- Holds a small servo motor in a robot arm and lets a fitter slide it to tension its toothed belt.
- Datum: the motor's axis; x runs along the belt.
- Motor: 60 mm square flange, 8 mm thick, with a 50 mm pilot 3 mm high and four clearance holes for M4 on a 70 mm circle at 45°. Its screws, M4×12, come from behind.
- The motor hangs in an opening of the casting, 66 mm along x and 63 across.
- Casting: a flat seat with four M4 threads at x ±7, y ±37.5.
- Adjustment wanted: 1.5 mm each way.
- The belt's near edge runs 6 mm above the seat, within y ±28.
- Peak belt pull: 233 Nm / 125 on a 19.1 mm pitch radius, about 100 N before losses and tension.
- Used in four joints; 6,000 a year.

The screws reach 4 mm past the motor's flange and the belt runs 6 mm above the seat, so I settle on 4 mm of S235. The M4 threads are tapped straight into the plate and get about six turns. The belt still clears it by 2 mm.

A 50.2 mm hole centres the motor. Beside it the narrowest strip is 4.4 mm wide, ample for a pull of this size. Four slots, 4.5 mm wide with 3 mm between their end centres, lie along the belt and give the 1.5 mm each way. Moving the motor by that much takes up about 3 mm of belt.

The outline wraps the motor's screws and the four slots, which makes it 59 by 85 mm. The ears with the slots lie outside the belt's path, so the screws can be reached with the belt on. It is laser-cut, tapped, tumbled and zinc-plated.

CAD program (CadQuery, mm):

```python
"""Motor plate."""

import math
import cadquery as cq

CLEAR = {4: 4.5}


def ring(circle, count, start=0, centre=(0, 0)):
    """Spots on a bolt circle."""
    turns = [math.radians(start + 360 * k / count) for k in range(count)]
    return [(centre[0] + circle / 2 * math.cos(t), centre[1] + circle / 2 * math.sin(t)) for t in turns]


def grid(us, vs):
    return [(u, v) for u in us for v in vs]


MOTOR = dict(pilot=50, circle=70, thread=4)
PLATE_THICK = 4  # motor plate
PLATE_SLOTS = grid((-37.5, 37.5), (-7, 7))  # across and along the belt
PLATE_TRAVEL = 3


def hull(circles):
    """The outline that wraps the circles (u, v, radius), which are listed anticlockwise."""
    outward = [
        math.atan2(bv - av, bu - au) - math.acos((ra - rb) / math.hypot(bu - au, bv - av))
        for (au, av, ra), (bu, bv, rb) in zip(circles, circles[1:] + circles[:1])
    ]
    outline = cq.Workplane("XY")
    for k, (u, v, r) in enumerate(circles):
        before, after = outward[k - 1], outward[k]
        sweep = (after - before) % (2 * math.pi)
        start, middle, end = [
            (u + r * math.cos(t), v + r * math.sin(t)) for t in (before, before + sweep / 2, after)
        ]
        outline = outline.lineTo(*start) if k else outline.moveTo(*start)
        outline = outline.threePointArc(middle, end)
    return outline.close()


def plate_rim():
    """The corner circles of a motor plate whose belt runs along X."""
    ears = [(v + math.copysign(PLATE_TRAVEL / 2, v), u, 5) for u, v in PLATE_SLOTS]
    return sorted([(*spot, 4.8) for spot in ring(MOTOR["circle"], 4, 45)] + ears, key=lambda c: math.atan2(c[1], c[0]))


def make_motor_plate():
    """The belt runs along X."""
    slots = [(v, u) for u, v in PLATE_SLOTS]
    return (
        hull(plate_rim())
        .extrude(PLATE_THICK)
        .faces(">Z")
        .workplane(origin=(0, 0, 0))
        .pushPoints(ring(MOTOR["circle"], 4, 45))
        .hole(MOTOR["thread"])
        .pushPoints([(0, 0)])
        .hole(MOTOR["pilot"] + 0.2)
        .pushPoints(slots)
        .slot2D(PLATE_TRAVEL + CLEAR[4], CLEAR[4])
        .cutThruAll()
    )


result = make_motor_plate()
```
